We need the lid for a 50 mm air cylinder at 8 bar; it also stops the piston. Take the lid's sealing plane as zero, with the origin on the bore's axis.

It drops into a recess 66.4 mm long, open at both sides of a 60 mm wide body. The robot's plate lies 6.05 mm above zero and must not touch the lid. Below is a full-face gasket, 0.5 mm thick, which gives a tenth; its bore hole is 52 mm.

At the top of its stroke the piston's 49.5 mm crown reaches 0.05 mm above zero. Its 22 mm boss, countersunk to 17.2 mm round a screw head that lies below its face, must stop at 3.5 mm, with 1,410 N behind it. Air must reach the whole crown; it enters the bore by a 5 mm wide channel in the body, just under the gasket, from below the air hole at -28/13.5.

Four M5 countersunk screws (9.3 mm heads) sit at ±21.5/±24. Two 3 mm pins at ±28/20.5 stand 2.55 mm up. Air holes at ±28/13.5 take M5 plugs, 4 mm long. Yearly need: 1,000.

With 6.05 mm of room the lid is 5.9 mm thick and stays 0.15 mm clear of the robot's plate. It is milled from 7075-T6 plate, strong enough for the thin middle, and anodised.

A pocket, 52 mm across and 1 mm deep, leaves 0.95 mm over the crown for air. A 23 mm recess, 3.5 mm deep, takes the boss. The 2.4 mm floor left there is loaded within 3 mm of its edge, where it bends least.

A flat lid bows between its screws and would press the gasket least midway. So the underside is relieved by 0.1 mm, except for a land 1.25 mm wide round the bore and 8 mm pads at the air holes. Air lifts the lid with at most 0.8 x π/4 x 54.5² = 1.9 kN.

The air holes are tapped only 5.4 mm deep, so that each plug tightens in the thread's run-out. Both pin holes lie on one side of centre, and the lid fits one way round.

The part in CadQuery (millimetres):

```python
"""Cylinder cover."""

import math
import cadquery as cq

M5 = (5, 0.8, 4.2)
DRILL_POINT = 140
EDGE = 0.3  # broken edges and the mouths of holes


def corners(x, y):
    return [(x, y), (-x, y), (-x, -y), (x, -y)]


def pair(x, y):
    return [(-x, y), (x, y)]


WIDTH = 60
FEED_X, FEED_Y = 28, 13.5  # M5 hose-free feeds
FEEDS = pair(FEED_X, FEED_Y)
FEED_TAP = 5.4
COVER_L = 66
COVER_T = 5.9
COVER_SCREWS = corners(21.5, 24)
SPOT_D, SPOT_DEPTH = 10.5, 0.9
COVER_HOLE_D = 5.5
COVER_CSK_D = 9.8
COVER_POCKET_D, COVER_POCKET_DEPTH, COVER_STOP_D, COVER_STOP_DEPTH = 52, 1, 23, 3.5
LAND_D, LAND_PAD_D, LAND_R, LAND_H = 54.5, 8, 2.5, 0.1  # its height is held to 0.03
COVER_PINS = pair(FEED_X, 20.5)  # ISO 2338 pins: gasket and cover go on one way only
PIN_HOLE_D = 3.1
PIN_HOLE_DEPTH = 3.2


def point_length(d):
    return d / 2 / math.tan(math.radians(DRILL_POINT / 2))


def stepped_hole(*steps, mouth=EDGE):
    """A hole of (diameter, depth) steps, with a 90 degree chamfer at its mouth and a drill's point."""
    radius = steps[0][0] / 2
    outline, top = [(0, 0)] + ([(radius + mouth, 0)] if mouth else []), mouth
    for d, depth in steps:
        outline += [(d / 2, -top), (d / 2, -depth)]
        top = depth
    outline.append((0, -top - point_length(steps[-1][0])))
    return cq.Workplane("XZ").polyline(outline).close().revolve(360, (0, 0, 0), (0, 1, 0))


def sealing_land():
    """The round land with a pad at each feed, blended by LAND_R."""
    land_r, pad_r = LAND_D / 2, LAND_PAD_D / 2
    reach, bearing = math.hypot(FEED_X, FEED_Y), math.atan2(FEED_Y, FEED_X)
    blend = land_r + LAND_R  # from the land's centre to the centre of a blend
    spread = math.acos((reach**2 + blend**2 - (pad_r + LAND_R) ** 2) / (2 * reach * blend))

    def tangent_points(angle):
        x, y = math.cos(angle), math.sin(angle)
        t = pad_r / (pad_r + LAND_R)
        on_pad = (FEED_X + (blend * x - FEED_X) * t, FEED_Y + (blend * y - FEED_Y) * t)
        return (land_r * x, land_r * y), on_pad

    low_land, low_pad = tangent_points(bearing - spread)
    high_land, high_pad = tangent_points(bearing + spread)
    middle = land_r * math.sqrt(0.5)
    return (
        cq.Workplane("XY")
        .moveTo(0, -land_r)
        .threePointArc((middle, -middle), low_land)
        .tangentArcPoint(low_pad, relative=False)
        .tangentArcPoint(high_pad, relative=False)
        .tangentArcPoint(high_land, relative=False)
        .tangentArcPoint((0, land_r), relative=False)
        .close()
        .extrude(LAND_H)
        .mirror("YZ", union=True)
    )


cover = (
    cq.Workplane("XY")
    .box(COVER_L, WIDTH, COVER_T, centered=(True, True, False))
    .faces(">Z")
    .edges()
    .chamfer(EDGE)
)

# Relief that leaves the sealing land
relief = cq.Workplane("XY").rect(COVER_L, WIDTH).extrude(LAND_H).cut(sealing_land())
cover = cover.cut(relief)

# Pocket over the piston, the stop for its boss, and the pins' holes
cover = cover.cut(cq.Workplane("XY").circle(COVER_POCKET_D / 2).extrude(COVER_POCKET_DEPTH))
cover = cover.cut(cq.Workplane("XY").circle(COVER_STOP_D / 2).extrude(COVER_STOP_DEPTH))
pin_hole = stepped_hole((PIN_HOLE_D, PIN_HOLE_DEPTH)).rotate((0, 0, 0), (1, 0, 0), 180)
for x, y in COVER_PINS:
    cover = cover.cut(pin_hole.translate((x, y, 0)))

feed_hole = stepped_hole((M5[0], FEED_TAP), (M5[2], COVER_T), mouth=0)
for x, y in FEEDS:
    cover = cover.cut(feed_hole.translate((x, y, COVER_T)))

cover = (
    cover.copyWorkplane(cq.Workplane("XY", origin=(0, 0, COVER_T)))
    .pushPoints(COVER_SCREWS)
    .hole(SPOT_D, SPOT_DEPTH)
    .copyWorkplane(cq.Workplane("XY", origin=(0, 0, COVER_T - SPOT_DEPTH)))
    .pushPoints(COVER_SCREWS)
    .cskHole(COVER_HOLE_D, COVER_CSK_D, 90)
)

result = cover
```
